Behind a robot's main socket ten cables end, and their terminals need a closed room that also takes the cables' pull.

Datum: the socket's centre, on the back of the plate that carries it. Four M4 screws come through the plate, 83 apart across and 32 in height, and reach up to 8 mm beyond it. The socket's body, 61 x 34, stands 10 out of the plate's back.

The cables come from above through two bought glands: M25 x 1.5, 9 mm of thread, 34.6 over the corners. Another casting stands 62 behind the plate.

The box must be bonded to earth through its contact with the plate, which is of painted steel, but bare where the box lies on it. Voltage is 200 V; IP20, indoors. Customers trip over the cables, so nothing may work loose. 400 a year.

Two M25 threads that take a tug need real metal, and sheet would need nuts inside a crowded box. I mill it from a block of 6061, open toward the plate: 94 wide, 51 high and 50 deep, which leaves 12 to the casting behind.

Each wall is as thick as its job. The roof is 9, for the glands' full thread. The sides are 10, since the four M4 threads run in them, 11 deep. Floor and back are 3. That leaves a room of 74 by 39 and 47 deep, which clears the socket's body. The room's corners have a radius of 8.5, so a stout cutter can reach that depth.

The glands sit 40 apart, which leaves 5 between their corners, and 32 from the plate, clear of the socket's back. The box stays bare: its rim, drawn up by the socket's own screws, is the earth bond.

The part in CadQuery (millimetres):

```python
"""Terminal box. It closes the back of the socket, and the socket's screws hold it.

The origin is the robot's: the socket's centre, on the back of the plate, lies at (306, 64, -74). x runs out through the plate, and z is up.
"""

import cadquery as cq

PLATE_T = 4
PLATE_X = 310
SOCKET_AT = (64, -74)
SOCKET_HOLES = (83, 32)
BOX_W, BOX_DEPTH, BOX_Z, BOX_CORNER, BOX_TAP = 94, 50, (-97, -46), 3, 11
BOX_ROOM_W, BOX_WALL, BOX_ROOF, BOX_ROOM_CORNER = 74, 3, 9, 8.5
GLAND = dict(thread=25, pitch=1.5, length=9, flats=30, hexagon=7.2, nut=19, height=30, pcd=11.6)
GLAND_X, GLAND_GAP = 274, 40


def block(width, low, top, depth, radius):
    """A block from the rim inwards, about the socket's middle, with rounded corners."""
    return (
        cq.Workplane("YZ", origin=(rim, SOCKET_AT[0], (low + top) / 2))
        .rect(width, top - low)
        .extrude(-depth)
        .edges("|X")
        .fillet(radius)
    )


def socket_screws():
    return [(SOCKET_AT[0] + a * SOCKET_HOLES[0] / 2, SOCKET_AT[1] + b * SOCKET_HOLES[1] / 2) for a in (1, -1) for b in (1, -1)]


def gland_spots():
    return [(GLAND_X, SOCKET_AT[0] + side * GLAND_GAP / 2) for side in (1, -1)]


rim, (low, top) = PLATE_X - PLATE_T, BOX_Z
outside = block(BOX_W, low, top, BOX_DEPTH, BOX_CORNER)
room = block(BOX_ROOM_W, low + BOX_WALL, top - BOX_ROOF, BOX_DEPTH - BOX_WALL, BOX_ROOM_CORNER)
screws = cq.Workplane("YZ", origin=(rim, 0, 0)).pushPoints(socket_screws()).circle(4 / 2).extrude(-BOX_TAP)  # M4
glands = (
    cq.Workplane("XY", origin=(0, 0, top))
    .pushPoints(gland_spots())
    .circle(GLAND["thread"] / 2)
    .extrude(-(BOX_ROOF + BOX_ROOM_CORNER))
)  # M25 x 1.5

result = outside.cut(room).cut(screws).cut(glands)
```
